- An adjustable end stop for a carriage under a waterjet bridge. It is set by hand and moved rarely.
- Datum: the face that the carriage meets (x = 0, outward positive), and the underside of the C rail it hangs from.
- C rail: 28 mm wide, slot 12. A sliding nut in it has M8 threads at x = 30 and 60.
- Buffer: 28 mm across, on an M8 stud 10 long, at x = 0 and 25 below the rail.
- A 3 mm sensor bracket sits 54 below the rail; it has two 9 mm holes, at x = 30 and 60.
- Load: up to 4,860 N outward on the buffer, if the drive runs on at peak.
- Sheltered, slightly damp.
- 24 a year.

The block itself is hardly stressed; what counts is that it sits square and doesn't slip. A length of S235 flat bar does that: 70 mm along the rail, 40 wide and 54 deep. It is wider than the rail, so it bears on both lips, and its depth brings the bracket to its level.

Two 9 mm holes run right through at 30 and 60 mm, so one pair of screws clamps bracket, dog and nut. The buffer's M8 thread is 12 mm deep and its core hole ends at 15.8, almost 10 mm short of the first clamp hole.

The rail's lips are gripped on both faces, but the nut's face helps only once the dog has slipped and the screws lean in their 9 mm holes, so only the dog's own face counts. At a friction of 0.15, each screw must give 4,860 / (2 x 0.15) = 16.2 kN. M8 screws of class 10.9 can do that, while 8.8, with about 17 kN at full torque, leaves too little to spare; whether the rail's lips can is to be tested. The nut must be of quenched and tempered C45: M8 x 65 screws hold only 7.5 mm of thread in it, and in mild steel that could strip at about the 25 kN that class 10.9 gives at full torque. Sawing, drilling and tapping in a jig suit 24 a year.

CAD program (CadQuery, mm):

```python
"""Stop dog. From the face that carries its bumper, outward along x."""

import cadquery as cq

PITCH = {3: 0.5, 4: 0.7, 5: 0.8, 6: 1, 8: 1.25, 10: 1.5, 12: 1.75, 16: 2, 20: 2.5}  # ISO 261 coarse
CLEAR = {3: 3.4, 4: 4.5, 5: 5.5, 6: 6.6, 8: 9, 10: 11, 12: 13.5, 16: 17.5, 20: 22}  # ISO 273 medium
DOG = (70, 40, 54)
DOG_SCREWS = (30, 60)
DOG_BUMPER_DOWN = 25


def tap(points, d, depth):
    """Blind threads, with the core hole three pitches deeper."""
    pitch = PITCH[d]
    return points.cboreHole(round(d - pitch + 0.01, 1), d, depth, depth + 3 * pitch)


dog = (
    cq.Workplane("XY", origin=(0, 0, -DOG[2]))
    .box(*DOG, centered=(False, True, False))
    .faces(">Z")
    .workplane(origin=(0, 0, 0))
    .pushPoints([(x, 0) for x in DOG_SCREWS])
    .hole(CLEAR[8])
)
dog = tap(dog.faces("<X").workplane(origin=(0, 0, -DOG_BUMPER_DOWN)), 8, 12)

result = dog
```
